We need the side wall of a stacker's motor bay, 600 a year. x runs forward from the rear seam, z up from the floor, y outward from the middle.

- Inner face at y = 401. Forward of x = 3 it laps a side plate whose inner face is y = 413.
- It meets a bulkhead at x = 125 (z 50 to 988), a drive plate at z 360 to 385 (x 10 to 125) and a skirt's end at x = -178 (z 50 to 310).
- Two 59 kg weights inside have M16 threads at x = -150 and -100, z = 115 and 235.
- A plastic cover outside hangs on M6 studs at x = -64, z = 222 and 843. Its back edge is x = -222, leaning from z = 740 to -118 at 1,034, with the bend rounded to a 900 mm radius.
- A 36 mm sling hole at (75, 935) takes 15 kN.
- The drive wheel puts 7 kN into each wall at x = -60.
- A deck rail ends at its inner face, x = 10 to 51, underside at z = 1,035 rising to 1,040. Stay below 1,045.

The wall must fill the 12 mm between y = 401 and 413, so it is one flat piece of 12 mm S355, laser-cut and welded to its neighbours. Strength is no issue in its own plane: 7 kN on a 185 mm lever to the bulkhead is 1.3 kNm, on a section over 900 deep.

The lower rear edge stops at x = -178 to butt against the skirt. Above the skirt it steps back to -198, then leans forward on a 900 mm curve, so that it stays inside the cover all the way up. In front, the top rises to z = 1,040 to meet the deck rail.

The weights' holes are 17.5 mm for M16 screws. The cover's studs screw straight into the plate, so no nuts are needed inside a full motor bay.

The sling hole has 35 mm of metal above it. At 15 kN the shear there is 15,000 / (2 x 35 x 12) = 18 MPa, even if the side plate beside it took nothing.

The part in CadQuery (millimetres):

```python
"""Cheek plate, drawn flat: x is forward, y is the height above the floor, and z from 0 to 12 is the thickness (y = 401 to 413 in the truck)."""

import math
import cadquery as cq

SIDE_Y = 413
SILL, WAIST = 50, 988
SIDE_REAR = 3
CHEEK_PLATE_T = 12
REAR_WALL = 125
CHEEK_SCREWS = [(-64, 222), (-64, 843)]
SLING_HOLES, SLING_D = [(75, 935), (760, 935)], 36  # for shackles and lashing hooks; the second is in the side plate alone
SKIRT_X = -318
SKIRT_TOP = 310
SKIRT_FLAT, SKIRT_SWEEP_R, SKIRT_SWEEP, SKIRT_R, SKIRT_TAIL = 190, 700, 8, 110, 20
_sweep = math.radians(SKIRT_SWEEP)
SKIRT_LINK = (SIDE_Y - SKIRT_R * (1 - math.sin(_sweep)) - SKIRT_FLAT - SKIRT_SWEEP_R * math.sin(_sweep)) / math.cos(_sweep)
CORNER_X = SKIRT_X + SKIRT_SWEEP_R * (1 - math.cos(_sweep)) + SKIRT_LINK * math.sin(_sweep) + SKIRT_R * math.cos(_sweep)
DECK_Z = 1048
WEIGHT_T = 120
WEIGHT_ZS = [SILL + 5 + k * WEIGHT_T for k in range(2)]
WEIGHT_BOLT_XS = (-150, -100)
WEIGHT_BOLTS = [(x, z + WEIGHT_T / 2) for z in WEIGHT_ZS for x in WEIGHT_BOLT_XS]
CLEAR = {3: 3.4, 4: 4.5, 5: 5.5, 6: 6.6, 8: 9, 10: 11, 12: 13.5, 16: 17.5}

tail, peak = CORNER_X + SKIRT_TAIL, DECK_Z - 8

# corner points; a third number rounds that corner
points = [(REAR_WALL, SILL), (REAR_WALL, WAIST), (70, WAIST), (60, peak, 5), (SIDE_REAR, peak, 5), (-22, 1016), (-102, 1016, 15), (-198, 730, 900),
          (-198, SKIRT_TOP + 22, 10), (tail, SKIRT_TOP + 4), (tail, SILL)]

part = cq.Workplane("XY").polyline([p[:2] for p in points]).close().extrude(CHEEK_PLATE_T)
for x, y, size in [p for p in points if len(p) > 2]:
    part = part.edges(cq.selectors.NearestToPointSelector((x, y, CHEEK_PLATE_T / 2))).fillet(size)

result = (
    part.faces(">Z")
    .workplane(origin=(0, 0, 0))
    .pushPoints(CHEEK_SCREWS)
    .hole(6)
    .pushPoints(WEIGHT_BOLTS)
    .hole(CLEAR[16])
    .pushPoints(SLING_HOLES[:1])
    .hole(SLING_D)
)
```
